- Caps the column of a lifting gripper head, holds its air cylinder beside the column, and takes the upper end-of-stroke damper.
- Datum: the column's top face, at the middle of its rear edge; x to the right as seen from the front, y toward the front.
- Column: 130 × 32 mm, M8 threads 20 mm deep at x = ±46, y = 16.
- Cylinder: 66 mm square, hanging at x = −100, y = 40. Four M8 threads, 16 mm deep, on a 46.5 mm square.
- Damper: M14 × 1.5, screwed 18 mm in from below at x = 0, y = 44.
- A plate stands behind y = 0.
- Loads: 1.2 kN up or 1.1 kN down from the cylinder; 22 J over the damper's 10 mm.
- All screws go in from above.
- 300 a year.

Three things meet on one level face, so a single block carries them and keeps the cylinder parallel to the column. It is milled from 6061-T6 and anodised.

The plan is 203 × 75 mm: it covers column and cylinder, with about 2 mm beyond the cylinder's sides, and ends flush with the plate behind.

Stress does not set the height. The cylinder's 1.2 kN acts 54 mm from the nearest column screw, and on 75 × 45 mm, less the screw's hole, that is about 3 MPa. The damper sets a lower limit: its blind hole is 26 mm deep, which leaves 19 mm of metal above in a 45 mm block. The mean damping force of 22 J / 10 mm = 2.2 kN goes into that thread.

All six screw heads are sunk 10 mm. M8 × 50 screws then grip 35 mm and reach 15 mm into either thread.

The model, in build123d:

```python
"""Head beam. The brief's datum lies at (0, -160, -22) here; y runs toward the rear, and z up."""

from typing import NamedTuple
from build123d import *

class Holes(NamedTuple):
    """Drilled holes that open toward `out`; with a thread length they are tapped, d is the thread's size, and a fine thread gives its pitch."""
    spots: list
    out: tuple
    d: float
    depth: float
    thread: float = 0
    sink: float = 0
    pitch: float = 0


class Seat(NamedTuple):
    """Milled round faces that look toward `out`, cut from `height` above; `mouth` is the height of a bore's lead-in."""
    spots: list
    out: tuple
    outer: float
    inner: float
    height: float
    mouth: float = 0


UP = (0, 0, 1)
DOWN = (0, 0, -1)
TAP_DRILL = {3: 2.5, 4: 3.3, 5: 4.2, 6: 5, 8: 6.8, 10: 8.5, 12: 10.2, 16: 14, 20: 17.5}
CLEAR = {3: 3.4, 4: 4.5, 5: 5.5, 6: 6.6, 8: 9, 10: 11, 12: 13.5, 16: 17.5, 20: 22}


def level(spots, z):
    return [(p[0], p[1], z) for p in spots]


def cleared(spots, out, size, wall):
    return Holes(spots, out, CLEAR[size], wall)


def drill_size(holes):
    return holes.d if not holes.thread else holes.d - holes.pitch if holes.pitch else TAP_DRILL[holes.d]


LEAD_IN = 1
FINE = 1.5  # pitch of the fine threads
CROSS_FRONT = -160
COLUMN_T = 32
COLUMN_TOP = -22
GUIDE_X = 46
COLUMN_FRONT = CROSS_FRONT - COLUMN_T
GUIDE_H = 24
SLIDE_BACK = COLUMN_FRONT - GUIDE_H
BEAM_X, BEAM_D, BEAM_H = (-135, 68), 75, 45
CYLINDER_AT = (-100, -200)
CYLINDER_HOLES = 46.5
SHOCK_D = 14
SHOCK_IN = 18
SHOCK_Y = (COLUMN_FRONT + SLIDE_BACK) / 2


def outline(corners):
    """A polygon; a corner's third number is its radius, or with a minus its bevel."""
    with BuildSketch() as sketch:
        Polygon(*[c[:2] for c in corners], align=None)
        for x, y, size in (c for c in corners if len(c) > 2):
            (fillet if size > 0 else chamfer)(sketch.vertices().sort_by_distance((x, y, 0))[0], abs(size))
    face = sketch.face()
    return face if face.normal_at().Z > 0 else -face


def oblong(x0, x1, y0, y1, radius=0):
    return outline([(x, y, radius) if radius else (x, y) for x, y in ((x0, y0), (x1, y0), (x1, y1), (x0, y1))])


def prism(face, z0, z1, taper=0, mode=Mode.ADD):
    """Extrudes a face from z0 to z1; with a taper it narrows toward z1."""
    face = Pos(0, 0, z0) * (face if z1 > z0 else -face)
    extrude(face, abs(z1 - z0), taper=taper, mode=mode)


def spin(profile, at=Location(), mode=Mode.ADD):
    """Revolves a profile of (r, z) about the z of `at`."""
    revolve(at * (Plane.XZ * outline(profile)), Axis(at), mode=mode)


def facing(spot, out):
    """The place at a spot whose z points along `out`."""
    return Plane(spot, z_dir=out).location


def drill(*groups):
    for holes in groups:
        with Locations(*[facing(spot, holes.out) for spot in holes.spots]):
            if holes.thread:
                Hole(holes.d / 2, holes.thread)
            if holes.sink:
                CounterSinkHole(holes.d / 2, holes.sink / 2, holes.depth, 90)
            elif holes.depth > holes.thread:
                Hole(drill_size(holes) / 2, holes.depth)


def machine(*seats):
    for seat in seats:
        r, top = seat.outer / 2, seat.height + 0.5
        wall = [(r, seat.mouth - LEAD_IN), (r + LEAD_IN, seat.mouth), (r + LEAD_IN, top)] if seat.mouth else [(r, top)]
        for spot in seat.spots:
            spin([(seat.inner / 2, 0), (r, 0), *wall, (seat.inner / 2, top)], facing(spot, seat.out), Mode.SUBTRACT)


COLUMN_MID = CROSS_FRONT - COLUMN_T / 2
BOTH_GUIDES = (-GUIDE_X, GUIDE_X)


def shock_hole(z, out, wall=0):
    return Holes([(0, SHOCK_Y, z)], out, SHOCK_D, wall or SHOCK_IN + 8, wall or SHOCK_IN + 3, pitch=FINE)


BEAM_TOP, BEAM_SUNK = COLUMN_TOP + BEAM_H, 10
CYLINDER_SCREWS = [(CYLINDER_AT[0] + sx * CYLINDER_HOLES / 2, CYLINDER_AT[1] + sy * CYLINDER_HOLES / 2) for sx in (-1, 1) for sy in (-1, 1)]
BEAM_SCREWS = [(x, COLUMN_MID) for x in BOTH_GUIDES]
BEAM_SPOTS = level(BEAM_SCREWS + CYLINDER_SCREWS, BEAM_TOP - BEAM_SUNK)
BEAM_SEATS, BEAM_HOLES = [Seat(BEAM_SPOTS, UP, 15, 0, BEAM_SUNK)], [cleared(BEAM_SPOTS, UP, 8, BEAM_H - BEAM_SUNK), shock_hole(COLUMN_TOP, DOWN)]
face = oblong(*BEAM_X, CROSS_FRONT - BEAM_D, CROSS_FRONT)
z0 = COLUMN_TOP
z1 = BEAM_TOP
seats = BEAM_SEATS
holes = BEAM_HOLES

with BuildPart() as part:
    prism(face, z0, z1)
    machine(*seats)
    drill(*holes)

result = part.part
```
